- Carries a drone's flight controller above the power board and keeps the two apart electrically; up to 50.4 V lies below.
- Datum: the tray's centre.
- Below: four M3 threaded posts, 5.5 mm hexagons, at (±22, ±22) mm. They hold the tray 12 mm above the power board.
- Above: four rubber dampers, 8 mm across with M3 threads, on a 30.5 mm square. They carry a 12 g controller, 42 mm square.
- The tray is lifted out through an opening 86 mm wide.
- 120 a year.

It has to insulate, and it carries only 12 g, so a metal plate is out and strength hardly matters. I rout it from 2 mm phenolic laminate, which needs no mould at 120 a year and stays flat under the screws.

It is 54 mm square: the posts' holes then have 3.3 mm of edge, and the corners are rounded by 5 mm about the same centres. That covers the 42 mm controller with 6 mm to spare on each side, and passes the opening easily. All eight holes are 3.4 mm for M3. The damper holes lie diagonally inside the post holes, 9.5 mm apart, so the post screws' heads clear the 8 mm dampers by 2.7 mm and can be reached with the controller in place. There is a 16 mm hole in the middle.

The model, in CadQuery:

```python
"""Controller tray. Insulates the flight controller from the power wiring."""

import cadquery as cq

M3_CLEAR = 3.4
PDB_POST = 22
TRAY_W = 54
TRAY_T = 2
TRAY_HOLE = 16
STACK_PITCH = 30.5  # flight controller pattern


def corners(x, y):
    return [(x, y), (-x, y), (-x, -y), (x, -y)]


PDB_POSTS = corners(PDB_POST, PDB_POST)
DAMPERS = corners(STACK_PITCH / 2, STACK_PITCH / 2)

tray = (
    cq.Workplane("XY")
    .rect(TRAY_W, TRAY_W)
    .extrude(TRAY_T)
    .edges("|Z")
    .fillet(TRAY_W / 2 - PDB_POST)
)
tray = tray.cut(cq.Workplane("XY").circle(TRAY_HOLE / 2).extrude(TRAY_T))
tray = tray.cut(
    cq.Workplane("XY")
    .pushPoints(PDB_POSTS + DAMPERS)
    .circle(M3_CLEAR / 2)
    .extrude(TRAY_T)
)

result = tray
```
